- Rear end of a drone's boom, to which the tail is screwed and unscrewed by hand.
- Datum: the joint face, counted forward.
- Boom tube: carbon, 25 × 22, ending at 40; two M3 screws cross it at 47.
- Plastic boom shells, 32.4 inside, end at 54 and need 2.5 of room either way for heat and cold.
- The tail's pilot, 25.92 across and 22 long, enters from behind. A loose collar with M36 × 1.5 thread pulls it against the face.
- A round cable socket, 18 across, sits ahead of the pilot.
- Load: 30 N up or down on the tail, 230 behind the face, so 7 N m.
- Rain, dust, frequent coupling by rental crews. Two per aircraft, 300 a year.

The joint must go together by hand, many times, and always in line. Pilot bore and thread therefore have to be concentric, so both are turned in one chucking from 6061, then anodised against wear.

The tube's seat is 25.1 mm, for a 0.05 mm glue line, and 34 mm long. Two M3 threads in a 4 mm wall take screws that pin the bond. A 17 mm neck follows, bored 18.1 mm for the cable socket, and then the 26 mm pilot bore, 23 mm deep, so that the pilot never bottoms before the faces meet.

Outside, the front part is 31 mm across and slips under the boom's shells. The step to 33 mm lies at 51.5 mm, which leaves the shells their 2.5 mm of room. The thread is 14 mm long.

At 7 N m the section ahead of the thread sees only about 3 MPa. Fits decide the sizes, not strength.

The model, in CadQuery:

```python
"""Boom spigot. Bonded on the boom's tube, and pinned by two screws.

z runs aft from the joint face, so all that lies ahead of it is negative. The boom's y runs aft from the wing's root, and meets that face at 862."""

import cadquery as cq

BOND = 0.1
BOOM_END = 808
BOOM_TUBE = (25, 22, -322, 822)  # diameter, bore, from, to
SHELL_SLIDE = 2.5
SPIGOT_SCREW_Y = 815
COUPLING_Y = 862
COUPLING_THREAD = 36
TAIL_PLUG_D = 18

SPIGOT_FRONT = -74
PILOT_D = 26
PILOT_L = 22
THREAD_L = 14
SPIGOT_OUTSIDE = [(15, SPIGOT_FRONT), (15.5, SPIGOT_FRONT + 0.5), (15.5, BOOM_END - COUPLING_Y + SHELL_SLIDE), (16.5, BOOM_END - COUPLING_Y + SHELL_SLIDE), (16.5, -THREAD_L - 1.5),
                  (COUPLING_THREAD / 2, -THREAD_L), (COUPLING_THREAD / 2, -1.5), (16.5, 0)]
SPIGOT_SCREW_Z = SPIGOT_SCREW_Y - COUPLING_Y

seat, stop, neck = (BOOM_TUBE[0] + BOND) / 2, BOOM_TUBE[3] - COUPLING_Y, (TAIL_PLUG_D + BOND) / 2
profile = [*SPIGOT_OUTSIDE, (PILOT_D / 2 + 0.5, 0), (PILOT_D / 2, -0.5), (PILOT_D / 2, -PILOT_L - 1), (neck, -PILOT_L - 1), (neck, stop), (seat, stop), (seat, SPIGOT_FRONT + 0.5), (seat + 0.5, SPIGOT_FRONT)]
screws = cq.Workplane("YZ", origin=(0, 0, SPIGOT_SCREW_Z)).circle(3 / 2).extrude(20, both=True)

result = (
    cq.Workplane("XZ")
    .polyline(profile)
    .close()
    .revolve(360, (0, 0, 0), (0, 1, 0))
    .cut(screws)
)
```
